Carries and insulates the two terminals of a small brushed motor. It lies on the steel end plate, inside the can. Z runs inward from the plate's inner face.

- Can: 23 mm bore. Its rim has notches on ±X, 2.7 mm wide, open from z 0 to 1.8 mm.
- End plate: 0.7 mm thick, with round-ended slots 4.7 × 3.4 mm, long side along Y, centred 8.65 mm out on ±X. A bearing 5.04 mm across stands in the middle, to z 0.5 mm; the plate's mouth round it is 7.2 mm across.
- Terminals: 0.5 mm brass in those slots, tag 2.4 mm wide, with 2.8 mm between shoulders and staking lugs. Leads are soldered on outside. Each bears a brush spring's 0.26 N at an 8 mm lever.
- A magnet spring begins at z 5.4 mm.
- Resin outside must not leak in along the tags.
- 50,000 a year.

Soldering heat reaches this part through the tags, and it must hold them stiffly, so I mould it in nylon 6 with 30% glass.

It is a shallow dish, 22.8 mm across and 5 mm high, with a 1 mm floor and wall and a 7 mm hole round the bearing. Two posts, 4.6 × 3.3 mm, reach 1.8 mm below the floor and through the plate's slots. They keep at least 1 mm of plastic between tag and steel.

The tag slots are 0.06 mm smaller than the tags each way, so a pressed-in tag also shuts out the resin. Floor and post together make the 2.8 mm that the terminal's staking needs. A rib behind each terminal backs it against the brush spring.

Two keys, 2.4 mm wide and 1.6 mm high, sit in the can's notches and keep the dish from lifting more than 0.2 mm off the plate. The end plate traps them there. The posts stop the dish from turning: they have 0.05 mm of play a side in their slots, and touch before the keys do.

CAD program (build123d, mm):

```python
"""Brush holder."""

from functools import cache
from build123d import *

LEAD_IN = 0.3
MOULDED_PLAY = 0.1  # in all, between a post and its slot in the end plate
CAN_D = 24.4
LEAF_BEND = 90
TERMINAL_AT, TERMINAL_T = 8.65, 0.5
TAG_W = 2.4
TAG_GRIP = 0.06  # each tag is pressed through its post, which shuts the resin out
HOLDER_D, HOLDER_T, HOLDER_H, HOLDER_HOLE_D = 22.8, 1, 5, 7
HOLDER_KEY_W, HOLDER_KEY_L = 2.4, 1.6  # keys trapped in the can's notches by the end plate
POST_L, POST_W, POST_H = 4.7, 3.4, 1.8  # slots for the insulating posts through the end plate
TERMINAL_ANGLE = 90 + LEAF_BEND  # the brushes and magnets lie on the stator's Y
OUTWARD = (Align.MIN, Align.CENTER)


def outline(*corners):
    """A polygon through corners (x, y) or (x, y, corner radius)."""
    with BuildSketch() as sketch:
        Polygon(*[c[:2] for c in corners], align=None)
        for c in corners:
            if len(c) > 2:
                fillet(sketch.vertices().sort_by_distance((*c[:2], 0))[0], c[2])
    return sketch.sketch


def turned(*corners, arc=360):
    """A half section (radius, z) revolved about Z; an arc of less than a turn is centred on X."""
    section = Rot(0, 0, -arc / 2 if arc < 360 else 0) * (Plane.XZ * outline(*corners))
    with BuildPart() as body:
        revolve(section, Axis.Z, arc)
    return body.part


@cache
def make_brush_holder():
    outside, inside = HOLDER_D / 2, HOLDER_D / 2 - HOLDER_T
    with BuildPart() as holder:
        add(turned(
            (HOLDER_HOLE_D / 2, 0), (outside, 0), (outside - 0.08, HOLDER_H - LEAD_IN), (outside - 0.3, HOLDER_H), (inside, HOLDER_H),
            (inside - 0.08, HOLDER_T, 0.4), (HOLDER_HOLE_D / 2, HOLDER_T)))
        with BuildSketch():
            with PolarLocations(TERMINAL_AT, 2, TERMINAL_ANGLE):
                SlotOverall(POST_L - MOULDED_PLAY, POST_W - MOULDED_PLAY, rotation=90)
        extrude(amount=-POST_H)
        chamfer(holder.edges().group_by(Axis.Z)[0], 0.2)
        with BuildSketch():
            with PolarLocations(outside - 0.4, 2):
                Rectangle(CAN_D / 2 - outside + 0.2, HOLDER_KEY_W, align=OUTWARD)
        extrude(amount=HOLDER_KEY_L)
        with BuildSketch(Plane.XY.offset(HOLDER_T)):  # a rib backs each terminal
            with PolarLocations(TERMINAL_AT + TERMINAL_T / 2, 2, TERMINAL_ANGLE):
                Rectangle(inside + 0.3 - TERMINAL_AT - TERMINAL_T / 2, HOLDER_T, align=OUTWARD)
        extrude(amount=2.8)
        with BuildSketch(Plane.XY.offset(HOLDER_T)):
            with PolarLocations(TERMINAL_AT, 2, TERMINAL_ANGLE):
                Rectangle(TERMINAL_T - TAG_GRIP, TAG_W - TAG_GRIP)
        extrude(amount=-HOLDER_T - POST_H, mode=Mode.SUBTRACT)
    return holder.part


result = make_brush_holder()
```
